In the swinging arm of a chest press, this member joins the boss that carries the weights to the boss that carries the handle. Both are round steel tubes with parallel axes 810 mm apart: the first is 130 mm across and 150 mm long, the second 75 mm across and 126 mm long. Seen from the side, the user's arm moves behind the straight line between them, so at mid-length the member must stay at least 50 mm ahead of that line. A hard push of 1,000 N on the grip bends it with 0.57 kN·m at the large boss. It is welded at both ends, and 600 are needed a year.

A straight member would lie on the line that has to stay free, so this one is curved. It is 120 x 60 x 3 mm S235 tube, rolled to 800 mm radius through 38°, with a straight length at each end. The centreline bows 93 mm from the straight line, and the near face is still 63 mm clear of it at mid-length.

The tube is bent across its 60 mm depth, the easy way. The radius is over 13 depths, which is gentle on a 3 mm wall. The 120 mm width leaves 3 mm at each side of the shorter boss for a weld. At the large boss, 0.57 kN·m over 21 cm³ makes 27 MPa.

After rolling, the ends are coped to 130 and 75 mm, so that each wraps its boss and can be welded all round. The straight ends keep the copes out of the bend and give the vice something to hold.

CAD program (FreeCAD, mm):

```python
"""Curved tube."""

from math import cos, radians, sin, sqrt
import FreeCAD as App
import Part
from FreeCAD import Vector


def polar(length, angle):
    return length * cos(radians(angle)), length * sin(radians(angle))


WALL, TUBE_R = 3, 6
ARM_W = 120
ARM_DEEP = 60
BOSS_D, END_BOSS_D = 130, 75
CURVE_LEAD = 153
CURVE_R = 800
CURVE_HALF = 19
CURVE_CHORD = 2 * (polar(CURVE_LEAD, CURVE_HALF)[0] + polar(CURVE_R, CURVE_HALF)[1])
BOSS_SET, END_SET = (sqrt(d ** 2 - (ARM_DEEP - 2 * WALL) ** 2) / 2 for d in (BOSS_D, END_BOSS_D))  # a coped end to its boss's centre


def rounded_rect(w, h, r):
    x, y = w / 2, h / 2
    m = r * (1 - sqrt(0.5))  # inset of a corner arc's midpoint
    curves = [
        Part.LineSegment(Vector(r - x, -y), Vector(x - r, -y)),
        Part.Arc(Vector(x - r, -y), Vector(x - m, m - y), Vector(x, r - y)),
        Part.LineSegment(Vector(x, r - y), Vector(x, y - r)),
        Part.Arc(Vector(x, y - r), Vector(x - m, y - m), Vector(x - r, y)),
        Part.LineSegment(Vector(x - r, y), Vector(r - x, y)),
        Part.Arc(Vector(r - x, y), Vector(m - x, y - m), Vector(-x, y - r)),
        Part.LineSegment(Vector(-x, y - r), Vector(-x, r - y)),
        Part.Arc(Vector(-x, r - y), Vector(m - x, m - y), Vector(r - x, -y)),
    ]
    return Part.Wire([c.toShape() for c in curves])


p0 = Vector(*polar(BOSS_SET, -CURVE_HALF))
p1 = Vector(*polar(CURVE_LEAD, -CURVE_HALF))
p2 = p1 + Vector(2 * polar(CURVE_R, CURVE_HALF)[1], 0)
p3 = p2 + Vector(*polar(CURVE_LEAD - END_SET, CURVE_HALF))
arc_mid = (p1 + p2) * 0.5 - Vector(0, CURVE_R - polar(CURVE_R, CURVE_HALF)[0])

path = Part.Wire([
    Part.LineSegment(p0, p1).toShape(),
    Part.Arc(p1, arc_mid, p2).toShape(),
    Part.LineSegment(p2, p3).toShape(),
])

start = App.Placement(
    p0,
    App.Rotation(
        Vector(*polar(1, 90 - CURVE_HALF)),
        Vector(0, 0, 1),
        Vector(*polar(1, -CURVE_HALF)),
        "XYZ",
    ),
)


def sweep(profile):
    profile.Placement = start
    return path.makePipeShell([profile], True, False)


outer = sweep(rounded_rect(ARM_DEEP, ARM_W, TUBE_R))
inner = sweep(rounded_rect(ARM_DEEP - 2 * WALL, ARM_W - 2 * WALL, TUBE_R - WALL))
tube = outer.cut(inner)

boss = Part.makeCylinder(BOSS_D / 2, 2 * ARM_W, Vector(0, 0, -ARM_W))
end_boss = Part.makeCylinder(END_BOSS_D / 2, 2 * ARM_W, Vector(CURVE_CHORD, 0, -ARM_W))

result = tube.cut(boss).cut(end_boss).removeSplitter()
Part.show(result)
```
